A pivot bush for a fold-up guide arm that has to stay wherever the user leaves it.

- The arm is 6 mm thick stainless, with a 6 mm bore. It swings in a 7 mm slot between two aluminium ears and lies against the left one.
- On the arm's right face sits a disc spring, 12.5 mm outside, 6.2 mm bore, 0.8 mm high when pressed, up to 660 N.
- The right ear is 5 mm thick and has an 8 mm hole.
- The left ear has an M4 thread. An M4 socket screw with a 7 mm head comes from the right and must set the arm's friction. Thread locker keeps the swinging arm from turning it.
- Swing 127 degrees, by hand, a few times a day; outdoors.
- 1,000 a year.

The screw should squeeze the spring and not the ears. So the bush has two diameters: a 5.94 mm journal that the arm turns on, and a 7.9 mm head that slides in the right ear's hole and presses on the spring's inner edge.

The journal is 6.2 mm long. From the pressed spring it stops 0.6 mm short of the left ear, so the bush never bottoms and the screw keeps its adjustment. The head is 4.7 mm long and ends just inside the ear, where the screw's head follows it into the hole.

At 660 N the head bears on a ring of π/4 × (7.9² − 6.2²) = 19 mm², or 35 MPa, which is easy for brass. Brass also cuts quickly and doesn't rust. The bush is turned, drilled 4.2 mm for the screw, parted from bar and nickel-plated.

CAD program (CadQuery, mm):

```python
"""Arm bush. The pivot screw draws its head onto the disc spring, and so sets the arm's friction."""

import cadquery as cq

ROD_FIT = 0.03  # play on each side of the journal in the arm's bore
STUB_D = 6
ARM_BUSH_D = 8
ARM_BUSH_HEAD = 4.7
ARM_BUSH_L = 6.2

result = (
    cq.Workplane("XY")
    .circle((STUB_D - 2 * ROD_FIT) / 2)
    .extrude(-ARM_BUSH_L)
    .faces("<Z")
    .edges()
    .chamfer(0.3)
    .union(cq.Workplane("XY").circle((ARM_BUSH_D - 0.1) / 2).extrude(ARM_BUSH_HEAD))
    .cut(
        cq.Workplane("XY", origin=(0, 0, -ARM_BUSH_L))
        .circle(4.2 / 2)
        .extrude(ARM_BUSH_L + ARM_BUSH_HEAD)
    )
)
```
